On our hand exoskeleton each finger's rod must swivel freely about an upright stud, yet the nut on that stud has to be tight. Please design what goes between them; we need 750 a year.

Datum is the flat metal deck that the M4 stud stands in. The rod's eye is 12 mm high and 10 mm across, with a 6 mm reamed bore, and its underside should run 1 mm above the deck. An M4 lock nut, 7 mm across flats, closes the stack from above. The rod is nylon and reaches 137 mm forward. In use it carries 5 N at its tip; in an overload it tips the joint with up to 1.3 N m. The swivel is slow, a few degrees at a time, indoors and without oil.

A tight nut would pinch the eye, so the clamp force has to pass through something slightly taller than it. This is a flanged sleeve, 13.2 mm long: a 1 mm foot, 12 mm for the eye and 0.2 mm of play under the nut.

The body is 5.95 mm for the 6 mm bore, and the 4.1 mm hole slips over the stud. The foot is 8 mm wide because of the rod's moment. To keep from tipping, the clamp must hold 1,300 N mm over the foot's 4 mm radius, or 325 N. Standing on its bare body, it would need about 440 N. The foot also keeps the nylon eye off the deck.

It is turned from 7075 bar in one chucking and parted off, so body and foot are true to the bore. A small chamfer at the top leads the eye on.

The part in CadQuery (millimetres):

```python
"""Swivel sleeve."""

import cadquery as cq

RUN = 0.05
PUSH = 0.2
EYE_H = 12
EYE_BORE, SWIVEL_BORE, SWIVEL_FOOT_D, SWIVEL_FOOT = 6, 4.1, 8, 1
SWIVEL_D, SWIVEL_L = EYE_BORE - RUN, SWIVEL_FOOT + EYE_H + PUSH
steps = [(SWIVEL_BORE, 0), (SWIVEL_FOOT_D, 0), (SWIVEL_FOOT_D, SWIVEL_FOOT), (SWIVEL_D, SWIVEL_FOOT), (SWIVEL_D, SWIVEL_L - PUSH),
         (SWIVEL_D - 2 * PUSH, SWIVEL_L), (SWIVEL_BORE, SWIVEL_L)]

result = (
    cq.Workplane("XZ")
    .polyline([(d / 2, z) for d, z in steps])
    .close()
    .revolve(360, (0, 0, 0), (0, 1, 0))
)
```
